Belts on both sides of a robot's wrist run in greasy pockets under bolted covers. A seal is needed between each cover and the wrist housing.

- Housing outline: two 68 mm arcs centred 179 mm apart, cut to 117 mm high, corners rounded by 24. Its flat rim lies from 1.2 to 10.5 mm inside that outline.
- The cover lies 1.2 mm inside that outline; its wall is 4.5 mm thick, with bosses at the screws that taper from 16 mm to 14.3 mm at the joint.
- Eight M4 screws. From the first arc's centre, along and across: -48 and ±37; 37 and ±51.5; 142 and ±51.5; 227 and ±37.
- Pulleys and belts stay within 29 mm of the centre line.
- The joint closes to a gap of 0.8 mm, and is opened for belt changes.
- Dust and splashed water outside.
- 600 a year, two for each robot.

Nitrile suits a joint with grease on one side and water on the other. A 1 mm sheet squeezed to 0.8 is compressed by a fifth, and as a loose flat piece it can be renewed when the cover is opened. Laser cutting needs no die.

The outer edge follows the cover. The band is 7.3 mm wide: it covers the 4.5 mm wall with some to spare, and stops 2 mm short of the pocket.

A 4.5 mm hole would break out of that band's inner edge, so each screw gets an ear of 12 mm diameter, which keeps at least 3.5 mm of rubber round the hole. Toward the pocket the housing's rim backs only 1.25 mm of that on the long sides and 0.85 mm at the ends, and rubber seals only where it is clamped. That is little against water that creeps down a screw, so the screws go in with sealant under their heads. At the four screws on the long sides the ears reach 2.5 mm into the pocket. They end 45.5 mm from the centre line, well clear of the pulleys.

The model, in OpenSCAD:

```openscad
// Wrist gasket.

$fn = 360;

GASKET = 1;
WRIST_SPAN = 179;
WRIST_END_R = 68;
WRIST_HEIGHT = 117;
WRIST_CORNER = 24;
CLEAR_M4 = 4.5;
FORK_RIM = 10.5;
COVER_INSET = 1.2;
COVER_SPOTS = [for (p = [[-48, 37], [37, 51.5], [142, 51.5], [227, 37]], s = [1, -1]) [p[0], s * p[1]]];

module discs(d, spots) {
    for (p = spots)
        translate(p) circle(d = d);
}

// The oval of housing, gaskets and covers: blunt arcs at both ends.
module wrist_outline(inset = 0) {
    offset(r = max(WRIST_CORNER - inset, 1))
        intersection() {
            hull()
                for (x = [0, WRIST_SPAN])
                    translate([x, 0]) circle(r = WRIST_END_R - max(WRIST_CORNER, inset + 1));
            translate([WRIST_SPAN / 2, 0])
                square([400, WRIST_HEIGHT - 2 * max(WRIST_CORNER, inset + 1)], center = true);
        }
}

module wrist_gasket_flat() {
    difference() {
        wrist_outline(COVER_INSET);
        difference() {
            wrist_outline(FORK_RIM - 2);
            discs(12, COVER_SPOTS);
        }
        discs(CLEAR_M4, COVER_SPOTS);
    }
}

linear_extrude(height = GASKET)
    wrist_gasket_flat();
```
